In a loading bay, a carrier with a ski boot shell hangs by four pins between two upright side plates. A robot lowers it in and lifts it out. Design the side plate.

Coordinates: x from the machine's left end, y up from the bay table.
- Seated pins: 8 mm at (1080.2, 245.5) and 10 mm at (1436.3, 101.6). They reach 22 mm past the plate's inner face.
- A pin may arrive 2.5 mm off along x, and must end within 0.5.
- The table begins at x = 1298. M6 screws come up through it at x = 1312.5 and 1520.
- Left of the table, the robot's wrist works under the carrier: keep within 80 mm below the line of the pins.
- Carrier and shell weigh 4 kg; an operator may press 100 N on one pin.
- Eighty a year.

The pins lie on a 22° slope, so the plate is a sloping bar with two feet. It is routed from 15 mm 6061-T6 plate, thick enough for an M6 thread in its edge and short of the pins' 22 mm reach. Anodising protects it.

The bar is 75 mm deep, measured upright, and its underside runs 62 mm below the pins. The upper pin lies 232 mm outside the first screw. There, 100 N bends the bar to about 2 MPa at the foot, and pulls 100 x 232 / 207.5 = 112 N on the far screw. The feet are 15 and 70 mm long, with threads 14 deep.

Each notch is 0.4 mm wider than its pin and flares 25° a side. That catches a pin about 3 mm off and guides it down. The different widths also keep a carrier from seating the wrong way round. Inside corners have a 4 mm radius, which a 6 mm cutter can follow.

Routing leaves sharp edges, which can cut the operator's hands at the bay. So both faces have a 0.5 mm chamfer all round, notches included. That alone would leave the corners sharp across the plate's thickness, so the bar's free corners and the notches' lips are rounded to 2 mm. All this is cut before anodising.

The part in CadQuery (millimetres):

```python
"""Bay cheek. Drawn in its own plane: x as in the cell, y up from the table."""

import math
import cadquery as cq

EDGE_BREAK = 0.5  # on cut edges that a hand meets
WAIST_Z = 1015
BAY_SLOPE = 22
CHEEK_T, CHEEK_DEPTH, CHEEK_TIP, CHEEK_END, CHEEK_FOOT = 15, 75, 1046, 1560, 1490
CHEEK_CORNER = 2  # radius of the free corners and the notches' lips
TABLE_X = 1298
TABLE_T = 8
WEB_T = 15
PARKED_X, PARKED_Z = 1256, 1191  # a carrier's origin in its bay
NOTCH_PLAY, NOTCH_FLARE = 0.4, 25
BEAM_T = 12
REST_X = 192
REST_D = 8
KEY_D = 10

TABLE_Z, WEB_X = WAIST_Z + TABLE_T, TABLE_X + 7
CHEEK_SCREWS_X = (WEB_X + WEB_T / 2, CHEEK_FOOT + 30)
THREAD_D, THREAD_CORE, THREAD_DEPTH, CORE_DEPTH = 6, 5, 14, 17


def bay(x, z):
    """A point of a parked carrier, over the table."""
    a = math.radians(BAY_SLOPE)
    return (
        PARKED_X + x * math.cos(a) + z * math.sin(a),
        PARKED_Z - TABLE_Z - x * math.sin(a) + z * math.cos(a),
    )


edge, slope = bay(0, BEAM_T / 2 + 12), math.tan(math.radians(BAY_SLOPE))


def top(x, down=0):
    return x, edge[1] - (x - edge[0]) * slope - down


def is_inside(e):
    c = e.Center()
    return any(math.dist((c.x, c.y), p) < 0.1 for p in inside)


def is_free(e):
    c = e.Center()
    return c.x < CHEEK_TIP + 1 or c.y > top(c.x, 1)[1]


inside = [top(x, CHEEK_DEPTH) for x in (WEB_X, WEB_X + WEB_T, CHEEK_FOOT)]
cheek = (
    cq.Workplane("XY")
    .polyline([
        top(CHEEK_TIP), top(CHEEK_TIP, CHEEK_DEPTH),
        inside[0], (WEB_X, 0), (WEB_X + WEB_T, 0), *inside[1:],
        (CHEEK_FOOT, 0), (CHEEK_END, 0), top(CHEEK_END),
    ])
    .close()
    .extrude(CHEEK_T)
    .edges("|Z").filter(is_inside).fillet(4)
)

for x, d in ((-REST_X, REST_D), (REST_X, KEY_D)):  # flared notches for the carrier's pins
    pin, half = bay(x, BEAM_T / 2), (d + NOTCH_PLAY) / 2
    mouth = half + 20 * math.tan(math.radians(NOTCH_FLARE))
    notch = (
        cq.Workplane("XY", origin=(pin[0], pin[1] + NOTCH_PLAY / 2, 0))
        .moveTo(-half, 0)
        .threePointArc((0, -half), (half, 0))
        .lineTo(half, 3)
        .lineTo(mouth, 23)
        .lineTo(-mouth, 23)
        .lineTo(-half, 3)
        .close()
        .extrude(CHEEK_T)
    )
    cheek = cheek.cut(notch)

cheek = cheek.edges("|Z").filter(is_free).fillet(CHEEK_CORNER)
cheek = cheek.faces("|Z").edges().chamfer(EDGE_BREAK)  # before anodising
cheek = (
    cheek.copyWorkplane(cq.Workplane("XZ"))
    .pushPoints([(x, CHEEK_T / 2) for x in CHEEK_SCREWS_X])
    .cboreHole(THREAD_CORE, THREAD_D, THREAD_DEPTH, CORE_DEPTH)
)

result = cheek
```
